- Couples a brake's friction disc to the motor shaft while the disc stays free to slide along it.
- Shaft: seat of 21.97 mm with a 6 mm key that rises 2.5 mm above it. A 26 mm collar is in front, and a fixed ring 10.5 mm behind that collar. The collar's face is the datum.
- Disc: 6 mm thick, from -0.5 to 5.5 mm, with a square bore of about 32.1 mm, corners rounded to 2.5 mm and a 0.5 mm lead-in on its rear edge.
- The disc is already clamped in the closed brake when it is pushed over the hub from the front, by hand; it may lie 2 mm off centre.
- Torque: 4.4 N m, both ways, mostly standing still.
- The counterplate round it has a 45 mm bore.
- One a motor, 20,000 a year.

The disc's bore sets the outside: a 32 mm square with 2.5 mm corners. A square with a keyed bore is awkward to machine but simple to press from powder, so the hub is sintered steel and only its bore is reamed.

It is 10.4 mm long and lies between collar and ring with 0.1 mm to spare. The bore slips on the shaft with 0.03 mm of play and is fixed with retaining compound. A press fit would put hoop stress on the keyway's corners, which sintered steel takes badly. The keyway points at a corner of the square, where about 7.8 mm of metal is left above it; toward a flat it would be 2.2 mm.

The front 1.8 mm is a tapered nose, 1.5 mm smaller on each side at its tip. With the disc's 0.5 mm lead-in it catches a disc that lies 2 mm off centre. Behind the nose the disc still has over 3 mm of full flats to bear on.

The part in CadQuery (millimetres):

```python
"""Brake hub. It slips on its seat, so that the keyway bears no hoop stress, and lies between the shaft's collar and the balance ring."""

import cadquery as cq

HUB_SEAT_D = 22
BORE_LEAD = 0.4
KEY_W = 6
KEY_RISE = 2.8
HUB_L = 10.4
HUB_FLATS = 32
HUB_CORNER_R = 2.5
HUB_NOSE_L = 1.8
HUB_NOSE_IN = 1.3
HUB_LAND = 0.2


def profile(*points):
    """A half section of (radius, z) corners, to be revolved."""
    return cq.Workplane("XZ").polyline(points).close()


def keyed_bore(d, length):
    key = (
        cq.Workplane("XY")
        .box(KEY_W + 0.05, d / 2 + KEY_RISE, length, centered=(True, False, False))
        .edges("|Z")
        .fillet(0.3)
    )
    return cq.Workplane("XY").circle(d / 2).extrude(length).union(key)


def hub_square(inset=0):
    side = HUB_FLATS - 2 * inset
    return cq.Sketch().rect(side, side, angle=45).vertices().fillet(HUB_CORNER_R - inset).reset()


def hub_blank():
    """Its tapered nose finds a disc that lies 2 off centre or 8 degrees askew."""
    nose = (
        cq.Workplane("XY")
        .placeSketch(
            hub_square(HUB_LAND + HUB_NOSE_IN),
            hub_square(HUB_LAND).moved(cq.Location(cq.Vector(0, 0, HUB_NOSE_L))),
        )
        .loft(ruled=True)
    )
    body = (
        cq.Workplane("XY")
        .workplane(offset=HUB_NOSE_L)
        .placeSketch(hub_square())
        .extrude(HUB_L - HUB_NOSE_L)
    )
    return nose.union(body)


lead = profile(
    (0, 0),
    (HUB_SEAT_D / 2 + BORE_LEAD, 0),
    (HUB_SEAT_D / 2 - 1, BORE_LEAD + 1),
    (0, BORE_LEAD + 1),
).revolve(360, (0, 0, 0), (0, 1, 0))

result = hub_blank().cut(keyed_bore(HUB_SEAT_D, HUB_L)).cut(lead)
```
